A monitor arm's rigid lower half joins a post on the desk to the swivel of the upper arm, 180 mm further back, and hides two cables on the way. With heights from the desk's top, it takes a plastic bush (28 mm outside, 28.5 mm long, flange 35 x 1.5 mm) from below at 12 mm and another from above at 266.5 mm, both upright; the pins in them reach 37.5 mm deep, and each is held by an M5 set screw 32 mm from the bush's flange. The upper swivel brings 105 N and 33 N·m from any side, the lower one sees up to 52 N·m, and a snap-on cover of 18.8 mm outside radius, with barbs 29 mm apart, closes the cable room; 100,000 a year.

A single casting can hold both sockets, the slope between them and the cable room, so the arm is pressure die-cast in A380 and powder-coated. It is cast on its side, with a slide for each socket and one for the channel.

The outside is a round bar of 38 mm, which leaves 5 mm of wall round the 28 mm sockets. These are cast undersize and reamed 29 mm deep. The holes for the set screws are tapped from one side.

The sloping limb is open along its underside for the cables. With the upper arm turned square to it, 33 N·m / √2 = 23 N·m twists this open channel. Five ribs in a zigzag therefore tie its sides to the 4 mm roof. Grooved tongues along the edges take the cover's barbs. The cables enter through a mouth near the top and leave between two skirts at the foot.

The part in CadQuery (millimetres):

```python
"""Lower arm, in side view: x forward from the post's axis, y up from the desk's top."""

from math import cos, hypot, radians, sin, sqrt, tan
import cadquery as cq

WELL_Z = 10.5
FLANGE_T = 1.5
GROOVE_AT = 33.5
SOCKET_D = 28
SOCKET_L = 39
BUSH_L = 28.5
SET_SCREW_D = 5
LOWER_R, RUN, MITRE, BEND_R, FOOT_Y, KNEE_Y, TOP_Y = 19, 180, 22.5, 15, WELL_Z + FLANGE_T, 54, 266.5
SEAM, CHANNEL_FROM, CHANNEL_TO = 5.5, -25, 224
CHANNEL_W, LOWER_WALL, LOWER_RIBS, RIB_PITCH, TONGUE_W, BARB = 25.6, 4, 5, 26, 30.2, 0.6
MOUTH_W, MOUTH_H = 19, 4.5
DIAGONAL = cq.Plane((0, KNEE_Y, 0), (0, 0, 1), (-1, 1, 0))  # z up the sloping limb, y to its upper side
SOCKETS = [cq.Plane((0, FOOT_Y, 0), None, (0, 1, 0)), cq.Plane((-RUN, TOP_Y, 0), None, (0, -1, 0))]
SET_SCREWS = [socket.toWorldCoords((0, 0, GROOVE_AT - FLANGE_T)).toTuple() for socket in SOCKETS]


def socket_cone(socket, r1, r2, length, start=0):
    """A cone along a socket's axis, from r1 at its start to r2 deeper in the arm."""
    return cq.Workplane(obj=cq.Solid.makeCone(r1, r2, length, socket.toWorldCoords((0, 0, start)), socket.zDir))


def crank(radius):
    """A round bar with two softened mitres: the mitre's ellipse, carried along the centre line."""
    bend_from = KNEE_Y - BEND_R * tan(radians(MITRE))
    angles = [radians(k * MITRE / 2) for k in range(5)]
    knee = [(BEND_R * (cos(a) - 1), bend_from + BEND_R * sin(a)) for a in angles]
    top = [(-RUN - x, 2 * KNEE_Y + RUN - y) for x, y in knee[::-1]]
    stretches = [
        [(0, -LOWER_R), knee[0]],
        knee,
        [knee[-1], top[0]],
        top,
        [top[-1], (-RUN, TOP_Y + LOWER_R)],
    ]
    normal = cq.Vector(-sin(radians(MITRE)), cos(radians(MITRE)), 0)
    solids = []
    for points in stretches:
        sections = [
            cq.Wire.makeEllipse(radius, radius / cos(radians(MITRE)), cq.Vector(x, y, 0), normal, cq.Vector(0, 0, 1))
            for x, y in points
        ]
        solids.append(cq.Solid.makeLoft(sections))
    bar = cq.Workplane(obj=solids[0])
    for solid in solids[1:]:
        bar = bar.union(cq.Workplane(obj=solid))
    between_sockets = (
        cq.Workplane("XY")
        .box(2 * RUN, TOP_Y - FOOT_Y, 4 * LOWER_R, centered=(True, False, True))
        .translate((-RUN / 2, FOOT_Y, 0))
    )
    return bar.intersect(between_sockets)


def cover_room():
    """The stretch of the lower arm that the cover closes."""
    return (
        cq.Workplane("XY")
        .polyline([
            (CHANNEL_FROM + 3, -KNEE_Y), (CHANNEL_FROM - 1.5, 2 * KNEE_Y), (10 - RUN, TOP_Y),
            (10 - RUN, CHANNEL_TO), (-RUN - 22, CHANNEL_TO), (-RUN - 22, -KNEE_Y),
        ])
        .close()
        .extrude(LOWER_R + 2, both=True)
        .cut(socket_cone(SOCKETS[1], SOCKET_D / 2 + 4.5, SOCKET_D / 2 + 3, TOP_Y - CHANNEL_TO))
    )


def cable_exit():
    """Below the cover the cables leave between two skirts"""
    w = CHANNEL_W / 2
    slant = hypot(3.6, 7)  # the bevel between a skirt and the exit's rear edge
    sections = []
    for rise in (0, 2 * KNEE_Y):
        inset = rise * tan(radians(1.2))
        r = LOWER_R + 0.5 + inset
        side, side_y = w + 2.6 - inset, CHANNEL_FROM + 3 + inset * (slant - 7) / 3.6
        front, front_y = w - 1 - inset * (slant - 3.6) / 7, CHANNEL_FROM - 4 + inset
        arc_y = -sqrt(r**2 - side**2)
        sections.append(
            cq.Workplane("ZX", origin=(0, FOOT_Y + rise, 0))
            .moveTo(side, arc_y)
            .threePointArc((0, -r), (-side, arc_y))
            .lineTo(-side, side_y)
            .lineTo(-front, front_y)
            .lineTo(front, front_y)
            .lineTo(side, side_y)
            .close()
            .val()
        )
    skirts = cq.Workplane(obj=cq.Solid.makeLoft(sections))
    front_room = cq.Workplane(DIAGONAL).center(0, -1.5 * LOWER_R).box(2 * LOWER_R, 3 * LOWER_R, 3 * KNEE_Y)
    return crank(LOWER_R - LOWER_WALL + 0.5).union(front_room).intersect(skirts)


def upper_core():
    return socket_cone(SOCKETS[1], SOCKET_D / 2 - 0.3, SOCKET_D / 2 - 1.1, SOCKET_L)


def lower_arm_casting():
    w, t = CHANNEL_W / 2, TONGUE_W / 2
    edge = [(w - 0.6, 3), (w, -SEAM - 4), (t - 1, -SEAM - 4), (t, -SEAM - 2.3), (t, -SEAM - 2), (t - BARB - 0.3, -SEAM - 1.1),
            (t - BARB - 0.3, -SEAM - 0.1), (LOWER_R + 1, 0.1 - SEAM), (LOWER_R + 1, -LOWER_R - 1)]  # a grooved tongue for the cover's barbs
    channel = (
        cq.Workplane(DIAGONAL)
        .moveTo(*edge[0])
        .threePointArc((0, LOWER_R - LOWER_WALL), (-edge[0][0], edge[0][1]))
        .polyline([(-x, y) for x, y in edge[1:]] + edge[:0:-1], includeCurrent=True)
        .close()
        .extrude(1.5 * RUN)
        .intersect(cover_room())
    )
    for k in range(LOWER_RIBS):  # a zigzag of ribs against twisting
        x, reach = CHANNEL_FROM - 5 - RIB_PITCH * (k + 0.5), (-1) ** k * (RIB_PITCH - 4) / sqrt(2)
        sections = []
        for rise, half in ((-4, 3), (1.4 * LOWER_R, 4.5)):
            plane = cq.Plane((x, KNEE_Y - x + rise, 0), (0, 0, 1), (1, 1, 0))
            corners = [(-t, reach - half), (t, -reach - half), (t, half - reach), (-t, reach + half)]
            sections.append(cq.Wire.makePolygon([plane.toWorldCoords(p) for p in corners], close=True))
        channel = channel.cut(cq.Workplane(obj=cq.Solid.makeLoft(sections, True)))

    knee = socket_cone(SOCKETS[0], SOCKET_D / 2 - 0.3, SOCKET_D / 2 - 2, KNEE_Y + 1.5 * LOWER_R).intersect(
        crank(LOWER_R - LOWER_WALL)
    )

    hollows = [channel.val(), knee.val(), cable_exit().val(), upper_core().val()]
    casting = cq.Workplane(obj=crank(LOWER_R).val().cut(*hollows)).clean()
    mouth = (  # two cables enter over the cover's top
        cq.Workplane(cq.Plane((-RUN, CHANNEL_TO, 0), (0, 0, 1), (1, 0, 0)))
        .slot2D(MOUTH_W, 2 * MOUTH_H)
        .extrude(LOWER_R, both=True)
    )
    return casting.cut(mouth)


arm = lower_arm_casting()
for socket in SOCKETS:
    arm = arm.cut(cq.Workplane(socket).circle(SOCKET_D / 2).extrude(BUSH_L + 0.5))
    arm = arm.cut(socket_cone(socket, SOCKET_D / 2 - 0.2, 0, 8, start=BUSH_L + 0.5))  # the drill's point
arm = arm.cut(cq.Workplane("XY").pushPoints(SET_SCREWS).circle(SET_SCREW_D / 2).extrude(-LOWER_R - 1))

result = arm
```
